This part holds the swivel bearing of the single rear caster under a robotic mower. Heights are measured down from the flat floor that it hangs from.
- Floor: four screws at ±31 mm across and ±10 mm along from the swivel axis.
- Bearing: flanged polymer bush 10 x 12 x 17 mm, flange 18 x 1 mm, fitted from below; flange underside at 18 mm.
- A spring of 16.4 mm diameter pushes up against that flange with 6 N; it ends on the fork at 32 mm.
- The fork's ribs turn just below 33 mm.
- A clip of 18.5 mm on the stem lands on the top face when the caster drops.
- Loads: 46 N upward on a slope, and knocks of 75 N at the wheel's axle, 93 mm down.
- Grass and water must be kept off spring and stem.
- 30,000 a year.

A knock of 75 N at the axle, 84 mm below the middle of the bearing, bends the seat with 6.3 N m. The bore must also keep its size when wet, so I choose glass-filled PBT, which takes up little water, and mould it.

The bush is pressed into a straight seat of 11.94 mm from below. The spring then holds it there, so nothing else has to retain it. A 4 mm flange of 74 x 32 mm spreads the load to the four screws, and two gussets run from it down the barrel.

The barrel, 28.6 mm across at the flange, goes on down to 33 mm as a skirt round spring and stem. Solid plastic round the small bore would sink and pull it out of round, so six pockets from above leave ribs of 2.5 mm at the foot and 2.2 mm at the top. The ring inside the pockets stays whole, and the stem's clip lands on it.

The part in build123d (millimetres):

```python
"""Caster housing. The plain bearing is pressed into a straight seat from below, where the spring keeps it; a skirt shields spring and stem from grass.
z points up from the ground: the floor that the housing hangs from is at z = 128, and the swivel axis is x = y = 0."""

from math import cos, radians, sin, tan
from build123d import *

CLEAR = 4.5
WALL_R = 1.5
ROOT_R = 0.9
RAISED_Z = 128
CASTER_Y = 312
STEM_D = 10
CASTER_BEARING_Z = 110
CASTER_SCREWS = [(31, CASTER_Y - 10), (31, CASTER_Y + 10)]
CASTER_FLANGE_T = 4
UP = Vector(0, 0, 1)


def pairs(points):
    """Each point and its mirror image on the right side."""
    return [(s * p[0], *p[1:]) for p in points for s in (1, -1)]


def around(r, count, start=0):
    return [(r * cos(radians(start + 360 * k / count)), r * sin(radians(start + 360 * k / count))) for k in range(count)]


def oblong(w, h, r, x=0, y=0):
    return [(x + w / 2, y - h / 2, r), (x + w / 2, y + h / 2, r), (x - w / 2, y + h / 2, r), (x - w / 2, y - h / 2, r)]


def outline(corners, z=0, grow=0):
    """Corners (x, y, radius), counter-clockwise, as a rounded wire that stands out by grow."""
    points, bends = [Vector(x, y, z) for x, y, _ in corners], []
    for k, p in enumerate(points):
        a, b = (p - points[k - 1]).normalized(), (points[(k + 1) % len(points)] - p).normalized()
        out, turn = (a.cross(UP) + b.cross(UP)) / (1 + a.dot(b)), a.cross(b).Z
        r = corners[k][2] and max(corners[k][2] + (grow if turn > 0 else -grow), 0.3)
        p, run = p + out * grow, r * abs(turn) / (1 + a.dot(b))
        bends.append((p - a * run, a, p + b * run, r))
    edges = []
    for k, (start, way, end, r) in enumerate(bends):
        edges += [Edge.make_tangent_arc(start, way, end)] if r else []
        edges.append(Edge.make_line(end, bends[(k + 1) % len(bends)][0]))
    return Wire(edges)


def joined(faces):
    solid = Solid(Shell(faces))
    return solid.fix() if solid.volume > 0 else Solid(solid.wrapped.Reversed()).fix()


def between(a, b):
    """The ruled solid between two flat wires of like edges."""
    return joined([Face(a), Face(b), *(Face.make_surface_from_curves(e, f) for e, f in zip(a.order_edges(), b.order_edges()))])


def block(corners, z0, z1, grow=0, draft=1):
    """A drafted extrusion: the plan at z0, narrowing toward z1."""
    if not draft:
        return Solid.extrude(Face(outline(corners, z0, grow)), UP * (z1 - z0))
    return Solid.make_loft([outline(corners, z0, grow), outline(corners, z1, grow - abs(z1 - z0) * tan(radians(draft)))], ruled=True)


def peg(x, y, z0, z1, d, draft=1):
    """A drafted pin: diameter d at z0, narrowing toward z1 (widening, if the draft is negative)."""
    at, h = Plane((x, y, z0), x_dir=(1, 0, 0), z_dir=UP * (z1 - z0)), abs(z1 - z0)
    return Solid.make_cone(d / 2, d / 2 - h * tan(radians(draft)), h, at) if draft else Solid.make_cylinder(d / 2, h, at)


def rib(a, b, z0, z1, t=2.4, draft=0.6):
    way = (Vector(*b) - Vector(*a)).normalized().cross(UP) * t / 2
    return block([(p.X, p.Y, 0) for p in (Vector(*a) + way, Vector(*b) + way, Vector(*b) - way, Vector(*a) - way)], z0, z1, draft=draft)


def turned(profile):
    """A profile of (radius, z) revolved about z."""
    return Solid.revolve(Face(Wire.make_polygon([(r, 0, z) for r, z in profile])), 360, Axis.Z)


def creases(part, side, where, least=30):
    """The edges where faces meet in a hollow (side -1) or a ridge (side 1), picked by their middles."""
    uses, found = {}, []
    for face in part.faces():
        for edge in face.edges():
            uses.setdefault(edge, []).append(face)
    for edge, faces in uses.items():
        p = edge @ 0.5
        if len(faces) == 2 and where(p):
            a, b = (face.normal_at(p) for face in faces)
            found += [edge] * (a.get_angle(b) > least and a.cross(b).dot(edge % 0.5) * side > 0)
    return found


def hollows(part, where=lambda p: True):
    return creases(part, -1, where)


def at_z(*levels):
    return lambda p: any(abs(p.Z - z) < 0.01 for z in levels)


def rounded(solid, r, where=lambda p: True, least=30):
    """With its ridges rounded. Those of a room become the inside corners of the piece."""
    return solid.fillet(r, creases(solid, 1, where, least))


FORK_BOSS_Z = 96

seat, low, under, bore = CASTER_BEARING_Z + 1, FORK_BOSS_Z - 1, RAISED_Z - CASTER_FLANGE_T, STEM_D / 2 + 0.97
with BuildPart() as housing:
    add([block(oblong(74, 32, 6), RAISED_Z, under, draft=2), peg(0, 0, under + 1, low, 28.6)])
    fillet(hollows(housing), WALL_R)
    add([between(outline(oblong(24, 2.8, 0, s * 23.5), under + 1), outline(oblong(1.5, 2.2, 0, s * 12.8), low + 4)) for s in (1, -1)])
    fillet(hollows(housing, lambda p: abs(p.Y) > 0.5), ROOT_R)
    add(turned([(0, low), (11.3, low), (11, seat), (bore + 0.4, seat), (bore, seat + 0.4), (bore, RAISED_Z), (0, RAISED_Z)]), mode=Mode.SUBTRACT)
    fillet(hollows(housing, at_z(seat)), WALL_R)
    pockets = turned([(8.8, seat + 3), (11.2, seat + 3), (11.4, RAISED_Z), (8.6, RAISED_Z)]) - [rib(a, b, seat, RAISED_Z, 2.6) for a, b in zip(around(7, 6), around(13, 6))]
    add([rounded(pocket, ROOT_R, lambda p: p.Z < RAISED_Z - 1) for pocket in pockets.solids()], mode=Mode.SUBTRACT)
    add([peg(x, y - CASTER_Y, under, RAISED_Z, CLEAR, 0) for x, y in pairs(CASTER_SCREWS)], mode=Mode.SUBTRACT)

result = housing.part
```
